- Ties a level rail to an upright post at the front of a climbing robot's welded frame, where the two pass without touching.
- Datum, seen from above: the post's corner nearest to the rail. The post is 35 x 70 mm; both faces at that corner are free to join.
- The rail is a 30 mm square tube. Its near face passes 25.6 mm from the corner and runs at 60° to the post's 35 mm face. It ends 8 mm past the point nearest to the corner.
- One tie lies on top of the lower rail, the other under the upper rail.
- Load: up to 470 N along the rail, from the robot's clamp.
- Outdoors, wet. 20 a year.

The tie has to bridge a 26 mm gap and pass 470 N sideways across it. A flat plate does that in its own plane, where it is stiff. I cut it by laser from 4 mm 6061-T6, which welds to the frame's tubes.

A notch fits round the post's corner, so the plate is welded along 33 mm of one face and 35 mm of the other and cannot pivot about a single seam. On the rail it overlaps 24 mm of the 30 mm width. That leaves a 6 mm land on the tube for a fillet weld along the 64 mm edge.

Beside the post's corner the plate is about 56 mm wide. The 470 N runs along the rail's axis, 41 mm from the corner, which gives 19 N m, or about 9 MPa there. The post and the rail pass each other alike at both levels, so one blank serves both. Its outline is lopsided, so it fits only one way up.

The part in FreeCAD (millimetres):

```python
"""Nose plate. Ties the far rail to the nose post.

The origin is the axis of the trunk that the robot climbs, at the plate's underside; x runs toward the nose, the frame's front.
The post's corner, the brief's datum, lies at x 474.4, y 8.3. The post stands on the frame's near side, and the rail is on the far side.
On each side, s runs toward the nose and d inward from the outer face.
"""

import math
import FreeCAD as App
import Part
from FreeCAD import Vector

SIDE_R = 300
SIDE_TURN = 30  # the long sides against the nose's direction
WALL = 2  # all tubes
POST_W, POST_D = 35, 70
MID_PLATE = 4
NOSE_S = 380
NOSE_END = NOSE_S + POST_W
NOSE_PLATE_S = 345


def sin(angle):
    return math.sin(math.radians(angle))


def cos(angle):
    return math.cos(math.radians(angle))


def plan(s, d, hand=1):
    """x and y of a point on the near (1) or far (-1) side."""
    return s * cos(SIDE_TURN) + (SIDE_R - d) * sin(SIDE_TURN), hand * (s * sin(SIDE_TURN) - (SIDE_R - d) * cos(SIDE_TURN))


land = 6
points = [Vector(x, y, 0) for x, y in (
    plan(NOSE_S + WALL, POST_D), plan(NOSE_END, POST_D), plan(NOSE_END, POST_D / 2),
    plan(NOSE_END - land, land, -1), plan(NOSE_PLATE_S, land, -1))]
plate = Part.Face(Part.makePolygon(points + points[:1])).extrude(Vector(0, 0, MID_PLATE))

result = plate
Part.show(result)
```
